This wheel passes a wrist motor's torque to a drive shaft in a robot's forearm. Lengths run forward from the motor's mounting face.

- Pinion: module 2, 33 teeth, 20°, centre distance 96 mm, teeth from 32 to 48 mm.
- Rear bearing, 25 × 37 × 7 mm, from 24 to 31 mm, in the casing, whose floor ends at 31 mm.
- Front bearing, the same size, from 50 to 57 mm, inside the next wheel, which begins at 50 mm.
- Grease seal for a 25 mm journal, from 59 to 63 mm.
- Drive shaft: 15.02 mm, from 38 to 64 mm, with a 5 × 5 × 20 mm key standing 2 mm proud.

Another motor's pinion, 60 mm across and also 96 mm off the axis, must slide past the wheel lengthwise. Torque peaks at 44 N m both ways. Flanks are not ground after hardening. Make 800 a year.

Between the casing's floor and the next wheel there are 19 mm. I use 14 of them for teeth, from 33 to 47 mm, with 2 and 3 mm to the neighbours. The 33-tooth pinion at 96 mm calls for 63 teeth. That makes the wheel 130 mm across, and the other pinion passes it with 96 − 65 − 30 = 1 mm.

Gear and journals are one piece of 16MnCr5, so teeth and bearings share an axis. It is turned, broached, hobbed and carburised; then bore and bearing seats are ground. The teeth are cut 0.1 mm thin for the quench.

The 25 mm journals leave 2.4 mm outside the keyway's corners. The front one's tapered end leaves 1.6 mm where the shaft's grip ends, and 0.9 mm at the end face, where the bore's chamfer keeps clear of the shaft. Small 28 mm shoulders locate both bearings. The front journal runs on to 64 mm, so the seal has a ground track too. But the seal is already in the next wheel when this journal is pushed in, and its lip is 0.55 mm a side smaller than the journal. A plain 0.5 mm chamfer at the front end would be 0.05 mm too shallow to open it, so the lip could catch and fold. The journal therefore ends in a smooth taper, 1 mm deep and 2 mm long, from 62 to 64 mm, with its rim broken. The lip lands on the taper 0.2 mm a side outside that rim, and comes to rest near 60 mm, on the full journal.

The shaft is pressed in as well as keyed. If the key carried all 44 N m alone, its side would see about 195 MPa, so the press fit is welcome. The keyway runs right through because it is broached, and is stopped with sealant.

CAD program (CadQuery, mm):

```python
"""J6 wheel."""

from math import acos, cos, hypot, pi, radians, sin, tan
import cadquery as cq

SLIP = 0.04
K5 = 0.01
SHAFT_KEY = {"w": 5, "hub": 2.3}  # DIN 6885 A
SPUR = {"module": 2, "width": 14, "backlash": 0.1}  # shared by the three pairs
WHEEL = 63
WHEEL_Z = 33
SHAFT_END = 15
LOW, HIGH = 24, 64
EASE = 0.5  # lead-in chamfer on the corners of both end faces


def tip(module, teeth):
    return module * (teeth + 2)


def gap_flank(module, teeth, backlash, radii):
    """Points on one involute flank, 20 degrees, of a gap that lies on +x."""
    pitch = module * teeth / 2
    base = pitch * cos(radians(20))
    involute = lambda r: tan(acos(min(base / r, 1))) - acos(min(base / r, 1))
    half_gaps = [pi / 2 / teeth + backlash / 2 / pitch + involute(r) - involute(pitch) for r in radii]
    return [(r * cos(a), r * sin(a)) for r, a in zip(radii, half_gaps)]


def spur_teeth(module, teeth, low, high, backlash=SPUR["backlash"]):
    """The involute gaps to cut into a blank; a tooth stands on +x."""
    pitch = module * teeth / 2
    root, top = pitch - 1.25 * module, pitch + 1.15 * module
    flank = gap_flank(module, teeth, backlash, (root, (root + top) / 2 - module / 8, top))
    left, right = ([(x, side * y) for x, y in flank] for side in (1, -1))
    gap = (
        cq.Workplane("XY", origin=(0, 0, low))
        .moveTo(*left[0])
        .threePointArc(left[1], left[2])
        .lineTo(*right[2])
        .threePointArc(right[1], right[0])
        .close()
        .extrude(high - low)
        .val()
    )
    return cq.Compound.makeCompound(
        [gap.rotate(cq.Vector(0, 0, 0), cq.Vector(0, 0, 1), (180 + 360 * k) / teeth) for k in range(teeth)]
    )


bore = SHAFT_END / 2
seat = (25 + K5) / 2
end = (23 + K5) / 2
tip_radius = tip(SPUR["module"], WHEEL) / 2
wheel_top = WHEEL_Z + SPUR["width"]
slant = EASE / hypot(1, 2)

profile = [
    (bore + EASE, LOW),
    (seat - EASE, LOW),
    (seat, LOW + EASE),
    (seat, 31),
    (14, 31),
    (14, WHEEL_Z),
    (tip_radius, WHEEL_Z),
    (tip_radius, wheel_top),
    (14, wheel_top),
    (14, 50),
    (seat, 50),
    (seat, 62),  # the tapered end opens the seal's lip
    (end + slant, HIGH - 2 * slant),
    (end - EASE, HIGH),
    (bore + EASE, HIGH),
    (bore, HIGH - EASE),
    (bore, LOW + EASE),
]
gear = cq.Workplane("XZ").polyline(profile).close().revolve(360, (0, 0), (0, 1))
gear = gear.cut(spur_teeth(SPUR["module"], WHEEL, WHEEL_Z, wheel_top))

# keyway, D10, through the +x side of the bore
keyway = cq.Workplane("XY", origin=(0, 0, LOW)).box(
    bore + SHAFT_KEY["hub"], SHAFT_KEY["w"] + SLIP, HIGH - LOW, centered=(False, True, False)
)
result = gear.cut(keyway)
```
